In a robot's lift, a bevel gearbox drives a screw jack through a short shaft with a jaw coupling at each end. The two 14 mm shaft ends to be linked lie on one axis, 103 mm apart. Each coupling is 35 mm in diameter and 50 mm long; its hubs have keyed 14 mm bores, 18 mm deep, for 5 x 5 x 12 mm keys. The shaft turns at up to 600 rpm both ways and passes at most the coupling's 12 N m. Plan for 480 a year, under covers.

Inside each coupling 50 - 2 x 18 = 14 mm separates the shaft ends, so the shaft is 103 - 2 x 14 = 75 mm long.

Its ends are 13.98 mm in diameter and 18 mm long, to fill the hubs. Between them the shaft is 20 mm thick, and the shoulders set how far each hub goes on. Below the 3 mm keyway an 11 mm core is left: 16 x 12,000 / (π x 11³) = 46 MPa in shear. The key's 7 mm of straight side bears on about 2.5 mm of keyway wall: 12,000 / 7 / 17.5 = 98 MPa. Plain C45 carries both without hardening.

Both ends are turned from bright bar in a collet, and the keyways are milled in vee blocks. They lie on the same side, so one clamping serves both. The end edges are chamfered 0.5 mm for the hubs.

CAD program (CadQuery, mm):

```python
"""Cross shaft."""

import cadquery as cq

JACK_AT = (230, 650)
WORM_END = 65
BEVEL_END = 62
SHAFT_D, SHAFT_END_D, SHAFT_END_L, COUPLING = 20, 14, 18, (35, 50)
KEY_B = 5
KEY_L = 12
KEY_SHAFT = 3
LEAD_IN = 0.5
SHAFT_X = (BEVEL_END + COUPLING[1] - 2 * SHAFT_END_L, JACK_AT[0] - WORM_END - COUPLING[1] + 2 * SHAFT_END_L)

SHAFT_L = SHAFT_X[1] - SHAFT_X[0]
SHAFT_KEY_ZS = (SHAFT_END_L / 2, SHAFT_L - SHAFT_END_L / 2)
SHAFT_FIT = SHAFT_END_D - 0.02


def make_cross_shaft():
    shaft = cq.Workplane("XY").circle(SHAFT_FIT / 2).extrude(SHAFT_L).edges("%CIRCLE").chamfer(LEAD_IN)
    body = cq.Workplane("XY").workplane(offset=SHAFT_END_L).circle(SHAFT_D / 2).extrude(SHAFT_L - 2 * SHAFT_END_L)
    keyways = (
        cq.Workplane("YZ")
        .workplane(offset=SHAFT_END_D / 2 - KEY_SHAFT)
        .pushPoints([(0, z) for z in SHAFT_KEY_ZS])
        .slot2D(KEY_L, KEY_B, 90)
        .extrude(KEY_B)
    )
    return shaft.union(body).cut(keyways)


result = make_cross_shaft()
```
